The roof of a toy drone has a status window, and this part fills it. It must glow blue along its whole length from one lamp on a circuit board some 14 mm below, and keep dust out.

Take the window's centre as datum. The window is 24.4 x 4.4 mm with round ends, its long side fore and aft, in a roof 1.1 mm thick that slopes down about 5° toward the tail. Inside the roof, a post comes within 5.5 mm of the centreline on one side, and the roof is thinned for a button from 14.7 mm ahead of the centre. The part is fitted from inside. Fingers press on it when the drone is picked up, and it must not push in or fall out. 300,000 a year.

Fitted from inside, the part needs a shoulder that cannot pass the window, so it is a lens on a flange. The lens is 24.3 x 4.3 mm, which leaves 0.05 mm all round, and stands 0.15 mm proud of the roof. The flange is 2 mm wider on every side: 28.4 x 8.4 mm. That stays clear of the post at 5.5 mm and ends 0.5 mm short of the thinned roof.

The flange is about 1 mm thick and follows the roof's slope, with 0.05 mm left for glue. A finger's push is carried by that glued band.

I mould it in blue-tinted polycarbonate of a light-diffusing grade, which is tough enough for handling. A clear strip would show the lamp as one bright spot; this one scatters the light, so it glows along its whole length. With the lamp under the middle, the ends get about a third of the middle's light. The tool is polished, since the plastic itself scatters the light and needs no texture.

CAD program (build123d, mm):

```python
"""Light strip, drawn at its place in the drone: the window's centre is at x = 0, y = 21.6, z about 42; +y is toward the tail, +z is up."""

import math
from functools import cache
from build123d import *

PLAY = 0.1  # between mouldings that only meet
ROOF_ROWS = [(-64, 42.6, 12.4), (-43, 43.7, 14.1), (-22, 44, 14.7), (-1, 43.6, 14.5), (20, 42.4, 14.2), (42, 39.6, 13.2), (64, 34, 11.4)]  # y, height, crease
ROOF_CROWN = 0.5
ROOF_SLOPE = 0.26
ROOF_T = 1.1
STRIP_Y, STRIP_L, STRIP_W = 21.6, 24.4, 4.4
FORWARD = Plane.XZ  # sketches are (x, z), heights are -y


def both_halves(half):
    """The whole of a symmetric outline; a sharp corner on the middle is only a point of a straight edge."""
    half = [c for c in half if c[0] or len(c) > 2]
    return half + [(-c[0], *c[1:]) for c in reversed(half) if c[0]]


def outline(corners, z=0, inset=0):
    """A face at height z through corners (x, y, radius), moved in by inset."""
    if sum(a[0] * b[1] - a[1] * b[0] for a, b in zip(corners, corners[1:] + corners[:1])) < 0:
        corners = corners[::-1]
    points, edges, ends = [Vector(c[0], c[1], z) for c in corners], [], []
    for k, corner in enumerate(corners):
        a, b = (points[k] - points[k - 1]).normalized(), (points[(k + 1) % len(points)] - points[k]).normalized()
        turn, inward = math.atan2(a.cross(b).Z, a.dot(b)), Vector(0, 0, 1).cross(a + b).normalized()
        tip, way = points[k] + inward * (inset / math.cos(turn / 2)), math.copysign(1, turn)
        r = max(corner[2] - way * inset, 0.2) if len(corner) > 2 and corner[2] else 0
        run = r * math.tan(abs(turn) / 2)
        ends.append((tip - a * run, tip + inward * (way * r * (1 / math.cos(turn / 2) - 1)), tip + b * run) if r else (tip,))
    for here, following in zip(ends, ends[1:] + ends[:1]):
        edges += [Edge.make_three_point_arc(*here)] if len(here) > 1 else []
        edges.append(Edge.make_line(here[-1], following[0]))
    return Face(Wire(edges))


@cache
def under_roof(drop=0):
    """All that lies under the roof, lowered by drop: a crowned middle facet and a sloping one on each side."""
    sections, wide = [], 32
    for y, top, crease in ROOF_ROWS:
        z = top - drop - ROOF_CROWN
        sections.append(FORWARD.location * outline(both_halves([(0, top - drop + ROOF_CROWN / 3, 100), (crease, z, 2),
                                                                (wide, z - (wide - crease) * ROOF_SLOPE), (wide, 5)]), -y))
    with BuildPart() as roof:
        loft(sections)
    return roof.part


with BuildPart() as strip:
    with BuildSketch(Plane.XY.offset(36)):
        with Locations((0, STRIP_Y)):
            SlotOverall(STRIP_L + 4, STRIP_W + 4, rotation=90)
    extrude(amount=9)
    add(under_roof(ROOF_T + 0.05), mode=Mode.INTERSECT)
    with BuildPart() as lens:
        with BuildSketch(Plane.XY.offset(36)):
            with Locations((0, STRIP_Y)):
                SlotOverall(STRIP_L - PLAY, STRIP_W - PLAY, rotation=90)
        extrude(amount=9)
        add(under_roof(-0.15), mode=Mode.INTERSECT)
    add(under_roof(ROOF_T + 1.1), mode=Mode.SUBTRACT)

result = strip.part
```
